Microplates are stacked in an upright magazine, open at the front, over a motor-driven lift. This part shuts the front so that no finger gets in, yet the user must see how many plates are left. Each instrument has two; 600 a year.

Datum: middle of the magazine's front at deck level; y across, z up, in mm.
- The opening is 114 wide and 299 high, between folded edges that reach y ±79.
- Threads behind those edges: M3 at y ±61, z 5.5, and at y ±70, z 50 and 213.
- Pins of 3 mm stick out forward at y ±68, z 15 (moving outward) and y ±68.5, z 3.
- Deck posts, 8 mm thick at y ±77 and 33 high, stand in the part's plane when the magazine is lowered.
- Two pawls carry the stack; its lowest plate stands from z 16.5 to 31.
- Push by a finger: 30 N.
- Wiped with disinfectant.

Two demands pull against each other: sight and safety. Ten upright slots, 4 mm wide, are too narrow for a finger and show the stack down to its last plate. The upper five are 118 mm long. The lower five are 129 mm long and begin at z 20, so that they show the last plate's upper 11 mm: if they began at z 31, where that plate ends, one plate left would look like none, seen level. A clear plastic window would scratch and cloud with wiping. I laser-cut 2 mm 5052 sheet, brush it and anodise it clear.

Between slots stand webs 11 mm wide. With 30 N in its middle, one of the longer, lower webs, held at both ends, sees 30 × 129/8 ÷ (11 × 2²/6) ≈ 66 MPa, about a third of the alloy's yield strength, and bends about 0.65 mm, which the sheet bears easily.

The outline is 150 mm wide above and 131 mm below. The narrow part leaves 1 mm beside the moving pins and 7.5 mm beside the deck posts. It widens between z 35 and 45, above the posts' tips. The lower edge stops 0.5 mm over the deck, so that the magazine itself seats first. Six clearance holes take the M3 screws.

The part in CadQuery (millimetres):

```python
"""Magazine guard."""

import cadquery as cq


def grid(xs, ys):
    return [(x, y) for x in xs for y in ys]


CLEARANCE = {2: 2.4, 2.5: 2.9, 3: 3.4, 4: 4.5, 5: 5.5, 6: 6.6}
MAG_H = 299
GUIDE_SCREW_Y = 70
GUIDE_SCREW_Z = (50, 213)
GUARD_T, GUARD_Z, GUARD_HALF, GUARD_STEP = 2, (0.5, MAG_H - 1), (65.5, 75), 40  # narrow below the step, between the pawls' pins
SIGHT_W, SIGHT_Y, SIGHT_Z = 4, range(-30, 31, 15), ((20, 149), (161, 279))  # too narrow for a finger; the lower slots show the last plate
CATCH_SCREW = (61, 5.5)

MAG_SCREWS = [CATCH_SCREW, *grid((GUIDE_SCREW_Y,), GUIDE_SCREW_Z)]

(low, top), (narrow, wide) = GUARD_Z, GUARD_HALF
half = [(narrow, low), (narrow, GUARD_STEP - 5), (wide, GUARD_STEP + 5), (wide, top)]

# it shuts the magazine's front, so that no finger reaches the lift
guard = (
    cq.Workplane("YZ")
    .polyline(half + [(-y, z) for y, z in half[::-1]])
    .close()
    .extrude(GUARD_T)
    .edges("|X")
    .fillet(2)
    .faces(">X")
    .workplane(origin=(0, 0, 0))
    .pushPoints([(side * u, z) for u, z in MAG_SCREWS for side in (-1, 1)])
    .hole(CLEARANCE[3])
)
for start, end in SIGHT_Z:
    guard = (
        guard.pushPoints(grid(SIGHT_Y, ((start + end) / 2,)))
        .slot2D(end - start, SIGHT_W, 90)
        .cutThruAll()
    )

result = guard
```
